A hand-held launcher rests on a spinning top while a cord spins it up, and this part is the thrust bearing between them. It sits on the flat 20 mm land of the flywheel, the datum, and is glued to a wooden spindle whose seat is 8.4 mm across up to 5.5 mm, then tapers to 8 mm at 6.5 mm. The launcher's flat underside must rest 7 mm above the datum; its bore there is 9 mm, opening to 9.6 mm at the mouth, with 0.5 mm of sideways play each way. A child presses down with up to 5 N, and friction here robs the top of speed. The glue must hold a straight pull of 90 N. We need 20,000 a year.

Friction torque grows with the radius of the rubbing face, so the crown should be small, yet wider than the launcher's 9.6 mm mouth. I make it flat and about 12 mm across. Centred, it touches at a mean radius of 5.4 mm, and 5 N costs about 8 N mm at a friction coefficient of 0.3.

Below the crown the ring swells in a dome to 20 mm, the width of the flywheel's land, and a 1.5 mm radius breaks the foot. The base is flat and the height 7 mm. An 8.5 mm bore leaves 0.1 mm for glue on the seat. Over 5.5 mm of full seat, 90 N makes 90 / (π x 8.4 x 5.5) = 0.6 MPa.

Beech suits the part: it is formed, drilled and parted from rod and tumbled. It is varnished only once it is glued on, as the glue needs bare wood in the bore. Crown and bore are cut in the same chucking, so the thrust face is square to the spindle.

CAD program (FreeCAD, mm):

```python
"""Collar."""

import math

import FreeCAD as App
import Part
from FreeCAD import Vector

SEAT_D = 8.5  # the bore
COLLAR_D = 20
COLLAR_H = 7
COLLAR_FOOT_R = 1.5
COLLAR_DOME_R = 5.8

# radius of the flat top, where the dome ends
top_r = COLLAR_D / 2 - COLLAR_DOME_R + math.sqrt(COLLAR_DOME_R**2 - (COLLAR_H - COLLAR_FOOT_R) ** 2)

# profile corners in the XZ plane
p1 = Vector(SEAT_D / 2, 0, 0)
p2 = Vector(COLLAR_D / 2 - COLLAR_FOOT_R, 0, 0)
p3 = Vector(COLLAR_D / 2, 0, COLLAR_FOOT_R)
p4 = Vector(top_r, 0, COLLAR_H)
p5 = Vector(SEAT_D / 2, 0, COLLAR_H)

# points halfway along the arcs
foot_a = math.radians(-45)
foot_mid = Vector(
    COLLAR_D / 2 - COLLAR_FOOT_R + COLLAR_FOOT_R * math.cos(foot_a),
    0,
    COLLAR_FOOT_R + COLLAR_FOOT_R * math.sin(foot_a),
)
dome_a = math.asin((COLLAR_H - COLLAR_FOOT_R) / COLLAR_DOME_R) / 2
dome_mid = Vector(
    COLLAR_D / 2 - COLLAR_DOME_R + COLLAR_DOME_R * math.cos(dome_a),
    0,
    COLLAR_FOOT_R + COLLAR_DOME_R * math.sin(dome_a),
)

profile = Part.Wire([
    Part.LineSegment(p1, p2).toShape(),
    Part.Arc(p2, foot_mid, p3).toShape(),  # foot
    Part.Arc(p3, dome_mid, p4).toShape(),  # dome
    Part.LineSegment(p4, p5).toShape(),
    Part.LineSegment(p5, p1).toShape(),
])
collar = Part.Face(profile).revolve(Vector(0, 0, 0), Vector(0, 0, 1), 360)

result = collar
Part.show(result)
```
